Steel M4 screws clamp a transformer onto a live busbar. Each needs an insulating end piece between its tip and the bar.

- The screw end is a plain M4 thread with a flat tip 3.2 mm across.
- The piece turns with the screw and presses on the bar with up to 450 N, permanently.
- The bar is at up to 105 °C and 720 V. Keep at least 7 mm along the surface from bar to steel.
- When the screw is backed out, the piece enters a round recess 7.2 mm in diameter and 3 mm deep and stops against its floor.
- It is fitted by hand, without glue, and must not drop off while the transformer is handled.
- 200,000 a year.

The highest stress is under the screw's tip: 450 N on 8 mm² is 56 MPa. At 105 °C that calls for a reinforced plastic, so the cap is injection moulded in PA6-GF30 V0, with a closed end 2.5 mm thick. On the bar the flat face spreads the load over about 25 mm², or 18 MPa.

The cap is 7.5 mm long, which keeps the steel at its mouth more than 7 mm from the bar along the surface. Its 6.8 mm diameter enters the 7.2 mm recess with play.

The bore is 4.1 mm, clear of the thread. Three ribs narrow it to 3.75 mm, so the thread's crests bite about 0.12 mm into each one and hold the cap after a push by hand. Forcing the screw out past the recess floor would pull it from the cap, so backing out ends there. The mould parts at the mouth, and a short core pin forms bore and ribs.

The part in OpenSCAD (millimetres):

```openscad
// Tip cap.

$fn = 96;

DRAFT = 0.6;
EDGE_R = 0.5;
SLOPE = tan(DRAFT);
CAP_D = 6.8;
CAP_L = 7.5;
CAP_END = 2.5;
// pushed on: the thread's crests bite into three crush ribs
CAP_BORE = 4.1;
CAP_GRIP = 3.75;
CAP_RIB = 0.8;

eps = 0.01;
ARC_STEPS = 24;

// drafted body with a rounded top edge
module body() {
    z = CAP_L - EDGE_R;
    x = CAP_D / 2 - SLOPE * z - EDGE_R / cos(DRAFT);
    rotate_extrude()
        polygon(concat(
            [[0, 0], [CAP_D / 2, 0]],
            [for (i = [0 : ARC_STEPS])
                let (a = DRAFT + (90 - DRAFT) * i / ARC_STEPS)
                [x + EDGE_R * cos(a), z + EDGE_R * sin(a)]],
            [[0, CAP_L]]
        ));
}

module ribs() {
    for (a = [0 : 120 : 240])
        rotate([0, 0, a])
            translate([(CAP_GRIP + CAP_RIB) / 2, 0, -2 * eps])
                cylinder(d = CAP_RIB, h = CAP_L - CAP_END + 3 * eps);
}

module bore() {
    difference() {
        translate([0, 0, -eps])
            cylinder(d = CAP_BORE, h = CAP_L - CAP_END + eps);
        ribs();
    }
}

module cap() {
    difference() {
        body();
        bore();
    }
}

cap();
```
